- Closes the wiring space of a 1U rack panel from above, behind and both sides. An installer must take it off and refit it by hand, and it must be earthed through its fixings.
- All sizes from the panel's front face, bottom edge and centre; y back, z up (mm).
- Front: a fixed flange overhead, underside z 42.2, to y 10.5, x ±214.5.
- Sides: walls with outer faces at x ±219.5, to y 76.5. The rack leaves 450 between posts.
- Seats: two, falling 20° to the rear, with M3 threads centred at x ±213, y 70.9, z 30.1.
- Inside: jacks up to z 29 as far as y 18; clamps up to z 24 around y 72.
- Rear: 24 cables of up to 8.5 lie on a shelf at z 12.7 that runs to y 83.5. They are 16.8 apart in three groups of eight, centred at x -143.9, -2.5 and 138.9.
- No load but handling. 20,000 a year.

It carries nothing, so 1.0 mm DC01 steel is enough, blanked and folded, zinc-plated and powder-coated with the screw seats left bare for the earth.

The front edge starts at y 4 and tucks 6.5 mm under the flange, which holds it down without a fastener. The top surface is at z 42.0; the 0.2 mm left takes the paint on both faces. From y 41 the roof falls 20° to lie flat on the two seats. There it has slots 6 x 3.6 mm, long down the slope, so that the bends' tolerance doesn't stop the M3 screws from finding their threads.

A skirt at y 79 closes the rear. Its lower edge is at z 13.2, 0.5 mm over the shelf. Each cable has a notch 11 mm wide with a round top at z 22.2, 1 mm above the thickest cable. The sides drop outside the walls with 0.5 mm of room and make the body 442 mm wide. Corners stay open, with reliefs at the knee.

The part in CadQuery (millimetres):

```python
"""Cover."""

from math import cos, radians, sin, tan
import cadquery as cq

BANK_PITCH, PORT_PITCH = 141.4, 16.8
BANKS = [-BANK_PITCH, 0, BANK_PITCH]
BANK_PORTS = [(k - 3.5) * PORT_PITCH for k in range(8)]
PORTS = [bank + x for bank in BANKS for x in BANK_PORTS]
CABLE_SHIFT = -2.5
BEND_R = 1
CHASSIS_T = 1.5
FLANGE_X = 214.5
COVER_T, COVER_X, COVER_Z = 1, 221, 41.5
COVER_FRONT, COVER_KNEE, COVER_D, COVER_FALL = CHASSIS_T + 0.3, 41, 79, 20
ROOF_X, TUCK_X, TUCK_Y = 220.3, FLANGE_X + 0.5, 4
KNEE_RELIEF = (218.5, 39.8, 44)  # from x, between two y
SKIRT_Z, NOTCH_W, NOTCH_TOP = 13.2, 11, 22.2
THUMB_X, THUMB_S, THUMB_SLOT = 213, 32, (6, 3.6)
ROOF = cq.Plane(
    origin=(0, COVER_KNEE, COVER_Z),
    xDir=(1, 0, 0),
    normal=(0, sin(radians(COVER_FALL)), cos(radians(COVER_FALL))),
)


def on_roof(s, n):
    """(y, z) of the point s down the cover's slope and n above its middle."""
    point = ROOF.toWorldCoords((0, s, n))
    return point.y, point.z


def roof_run(y, n):
    """How far down the slope the level n reaches y."""
    return (y - COVER_KNEE - n * sin(radians(COVER_FALL))) / cos(radians(COVER_FALL))


def cover_line(n):
    """Top, slope and skirt at the level n above the middle of the sheet, with sharp corners."""
    return [
        (COVER_FRONT, COVER_Z + n),
        on_roof(-n * tan(radians(COVER_FALL / 2)), n),
        on_roof(roof_run(COVER_D + n, n), n),
        (COVER_D + n, SKIRT_Z),
    ]


SEAM = -COVER_T / 2 - 0.15
COVER_SIDE_TOP = COVER_Z - COVER_T / 2 - BEND_R
COVER_SIDE = [
    (KNEE_RELIEF[1], COVER_SIDE_TOP),
    on_roof(roof_run(KNEE_RELIEF[2], SEAM), SEAM),
    on_roof(roof_run(COVER_D - 1.2, SEAM), SEAM),
    (COVER_D - 0.7, 26),
    (COVER_D - 0.7, 7),
    (63, 0.5),
    (COVER_FRONT, 0.5),
    (COVER_FRONT, COVER_SIDE_TOP),
]

relief_x, relief_from, relief_to = KNEE_RELIEF

# Half of the top, slope and skirt
outer, inner = cover_line(COVER_T / 2), cover_line(-COVER_T / 2)
cover = cq.Workplane("YZ").polyline(outer + inner[::-1]).close().extrude(ROOF_X)
for line, radius in ((outer, BEND_R + COVER_T), (inner, BEND_R)):
    for y, z in line[1:3]:
        cover = cover.edges(cq.selectors.NearestToPointSelector((ROOF_X / 2, y, z))).fillet(radius)

knee_relief = (
    cq.Workplane("XY", origin=(relief_x, 0, COVER_Z))
    .rect(ROOF_X - relief_x, relief_to, centered=False)
    .extrude(3 * COVER_T, both=True)
)
tuck = (
    cq.Workplane("XY", origin=(0, 0, COVER_Z))
    .rect(TUCK_X, TUCK_Y, centered=False)
    .extrude(3 * COVER_T, both=True)
)
thumb_slot = (
    cq.Workplane(ROOF)
    .center(THUMB_X, THUMB_S)
    .slot2D(*THUMB_SLOT, 90)
    .extrude(COVER_T, both=True)
)
cover = cover.cut(knee_relief).cut(tuck).cut(thumb_slot)

# Side
top, under = COVER_Z + COVER_T / 2, COVER_Z - COVER_T / 2
bend_x = COVER_X - COVER_T - BEND_R
side_bend = (
    cq.Workplane("XZ", origin=(0, COVER_FRONT, 0))
    .moveTo(relief_x, top)
    .lineTo(bend_x, top)
    .tangentArcPoint((COVER_X, COVER_SIDE_TOP), relative=False)
    .lineTo(COVER_X, COVER_SIDE_TOP - 1)
    .lineTo(COVER_X - COVER_T, COVER_SIDE_TOP - 1)
    .lineTo(COVER_X - COVER_T, COVER_SIDE_TOP)
    .tangentArcPoint((bend_x, under), relative=False)
    .lineTo(relief_x, under)
    .close()
    .extrude(-(relief_from - COVER_FRONT))
)
side = cq.Workplane("YZ", origin=(COVER_X, 0, 0)).polyline(COVER_SIDE).close().extrude(-COVER_T)
cover = cover.union(side_bend.union(side)).mirror("YZ", union=True)

# Cable notches
notches = (
    cq.Workplane("XZ", origin=(0, COVER_D, 0))
    .pushPoints([(x + CABLE_SHIFT, SKIRT_Z) for x in PORTS])
    .slot2D(2 * (NOTCH_TOP - SKIRT_Z), NOTCH_W, 90)
    .extrude(COVER_T, both=True)
)
result = cover.cut(notches)
```
